Needed: the large gear that turns one track of a 97 kg robot, 240 a year. Measure from the face that rests on the shaft's circlip (z = 0).

- Pinion: module 2, 26 teeth, 20° pressure angle, from z = 0 to 12, at 92 mm centres. The pair is greased.
- Torque at this gear: 34 N m for long spells, 70 N m at peak, both ways.
- Shaft: 25 mm, with two opposite keys 8 mm wide, from z = 0 to 16. Their tops lie 15.5 mm from the axis.
- A ball bearing's inner ring, 28.8 mm outside, is clamped at z = 17; its outer ring must not be touched.
- A fixed wall stands at z = 14, with a 54 mm hole round the shaft.
- Mass counts, since the robot is carried.

Centres of 92 mm at module 2 ask for 92 teeth in all, so this gear has 66. At the 70 N m peak its teeth carry 70 / 0.066 = 1,060 N over a 12 mm face, and they turn both ways for years. I make it of 42CrMo4, hob it and harden the teeth by induction. The bore is ground afterwards, so that the teeth run true to the shaft.

The rim ends 2 mm before the wall. A 40 mm hub goes on through the hole to z = 16, the full length of the keys. Counted as one and a half, the two keys press with 78 MPa at peak. A last step of 28.6 mm reaches z = 17 and touches only the bearing's inner ring.

Between hub and rim a 4 mm web is enough. It lies at the circlip's side, and six 30 mm holes lighten it. The two keyways are broached straight through.

The part in build123d (millimetres):

```python
"""Drive gear."""

import math
from collections import defaultdict
from build123d import *

LEAD_IN = 0.4  # chamfer on bores, spigots and shaft ends
HERE = Location()
WAYS = {sign + axis: Vector(*(float(sign + "1") * (axis == k) for k in "xyz")) for sign in "+-" for axis in "xyz"}


def polar(radius, angle, centre=(0, 0)):
    return centre[0] + radius * math.cos(math.radians(angle)), centre[1] + radius * math.sin(math.radians(angle))


def bolt_circle(d, count, start=0, centre=(0, 0)):
    return tuple(polar(d / 2, start + 360 * k / count, centre) for k in range(count))


def poly(*corners, r=0):
    """A sketch through corners (u, v) or (u, v, radius); r rounds those that name no radius."""
    if sum(a[0] * b[1] - b[0] * a[1] for a, b in zip(corners, corners[1:] + corners[:1])) < 0:
        corners = corners[::-1]
    rounds = defaultdict(list)
    for corner in corners:
        rounds[corner[2] if len(corner) > 2 else r].append(corner[:2])
    with BuildSketch() as sketch:
        Polygon(*[corner[:2] for corner in corners], align=None)
        for radius, points in rounds.items():
            if radius:
                fillet([v for v in sketch.vertices() if any(math.dist((v.X, v.Y), p) < 1e-4 for p in points)], radius)
    return sketch.sketch


def rect(u0, u1, v0, v1, r=0):
    return poly((u0, v0), (u1, v0), (u1, v1), (u0, v1), r=r)


def discs(d, *centres):
    with BuildSketch() as sketch:
        with Locations(*(centres or [(0, 0)])):
            Circle(d / 2)
    return sketch.sketch


def involute(module, teeth, backlash):
    """A 20 degree gear outline with a tooth on +x."""
    pitch_r = module * teeth / 2
    base_r, root_r, tip_r = pitch_r * math.cos(math.radians(20)), pitch_r - 1.25 * module, pitch_r + module
    roll = lambda r: math.tan(math.acos(base_r / r)) - math.acos(base_r / r)
    half = lambda r: math.degrees((math.pi * module / 2 - backlash) / (2 * pitch_r) + roll(pitch_r) - roll(max(r, base_r)))
    low_r = max(base_r, root_r + 0.25 * module)
    foot = half(low_r) + math.degrees(0.05 * module / root_r)  # the hob's corner
    radii = (low_r, (low_r + tip_r) / 2, tip_r)
    with BuildSketch() as sketch:
        with BuildLine():
            for k in range(teeth):
                a = 360 * k / teeth
                for side in (-1, 1):
                    ThreePointArc(*[polar(r, a + side * half(r)) for r in radii])
                    Line(polar(root_r, a + side * foot), polar(low_r, a + side * half(low_r)))
                ThreePointArc(*[polar(tip_r, a + side * half(tip_r)) for side in (-1, 0, 1)])
                Line(polar(root_r, a + foot), polar(root_r, a + 360 / teeth - foot))
        make_face()
    return sketch.sketch


def pad(sketch, start, end, axis="z", mode=Mode.ADD, at=HERE):
    """Extrudes a sketch along an axis, from one level to another."""
    plane = {"x": Plane.YZ.offset(start), "y": Plane.XZ.offset(-start), "z": Plane.XY.offset(start)}[axis]
    add([Solid.extrude(plane * face, WAYS["+" + axis] * (end - start)).moved(at) for face in sketch.faces()], mode=mode)


def pocket(sketch, start, end, axis="z", at=HERE):
    pad(sketch, start, end, axis, Mode.SUBTRACT, at)


def broken(profile, size):
    """A profile of (diameter, z) as (radius, z), its square outside corners chamfered. A third number is a corner's own chamfer."""
    points = [Vector(p[0] / 2, p[1]) for p in profile]
    sense = math.copysign(1, sum(a.cross(b).Z for a, b in zip(points, points[1:] + points[:1])))
    result = []
    for k, here in enumerate(points):
        back, ahead = here - points[k - 1], points[(k + 1) % len(points)] - here
        edge = profile[k][2] if len(profile[k]) > 2 else size
        if edge and here.X > 0 and sense * back.normalized().cross(ahead.normalized()).Z > 0.99 and min(back.length, ahead.length) > 2.2 * size:
            result += [here - back.normalized() * edge, here + ahead.normalized() * edge]
        else:
            result.append(here)
    return [(p.X, p.Y) for p in result]


def solid_of_revolution(profile, edge=0):
    with BuildPart() as body:
        revolve(Plane.XZ * poly(*broken(profile, edge)), Axis.Z)
    return body.part


def turn(*profile, at=HERE, edge=LEAD_IN, mode=Mode.ADD):
    """Revolves a closed profile of (diameter, z), at one place or several."""
    body = solid_of_revolution(profile, edge)
    add([place * body for place in (at if isinstance(at, list) else [at])], mode=mode)


def steps(z, *lands):
    """A stepped outline from z on; each land is (diameter, the z at which it ends)."""
    outline = []
    for d, end in lands:
        outline += [(d, z), (d, end)]
        z = end
    return outline


def bore(at, *lands, lead=LEAD_IN):
    """A stepped hole with a lead-in, down from a face; each land is (diameter, depth)."""
    (d, _), *wall = steps(0, *[(d, -depth) for d, depth in lands])
    mouth = [(d + 2 * lead, 0), (d, -lead)] if lead else [(d, 0)]
    turn((0, 0), *mouth, *wall, (0, wall[-1][1]), at=at, edge=0, mode=Mode.SUBTRACT)


GEAR_MODULE = 2
GEAR_TEETH = 66
GEAR_Z = 18
GEAR_W = 12
GEAR_BACKLASH = 0.16
INNER_SEAT = 35
SHAFT_D = 25
KEYS = {"Gear key": (26, 16, "B"), "Sprocket key": (171, 22, "A")}  # middle, length and form; middles, GEAR_Z and INNER_SEAT count along the axle from the robot's middle, and this gear's z = 0 lies at GEAR_Z
KEY_W = 8
KEYWAY_TOP = 15.8


def cut_keyways(start, end):
    pocket(rect(-KEYWAY_TOP, KEYWAY_TOP, -KEY_W / 2, KEY_W / 2), start, end)


with BuildPart() as gear:
    pad(involute(GEAR_MODULE, GEAR_TEETH, GEAR_BACKLASH), 0, GEAR_W)
    turn((0, GEAR_W), *steps(GEAR_W, (40, KEYS["Gear key"][1]), (28.6, INNER_SEAT - GEAR_Z)), (0, INNER_SEAT - GEAR_Z), edge=0)
    bore(Pos(0, 0, INNER_SEAT - GEAR_Z), (SHAFT_D, INNER_SEAT - GEAR_Z))
    pocket(discs(116) - discs(40), 4, GEAR_W)
    pocket(discs(30, *bolt_circle(80, 6, 30)), 0, GEAR_W)
    cut_keyways(0, INNER_SEAT - GEAR_Z)

result = gear.part
```
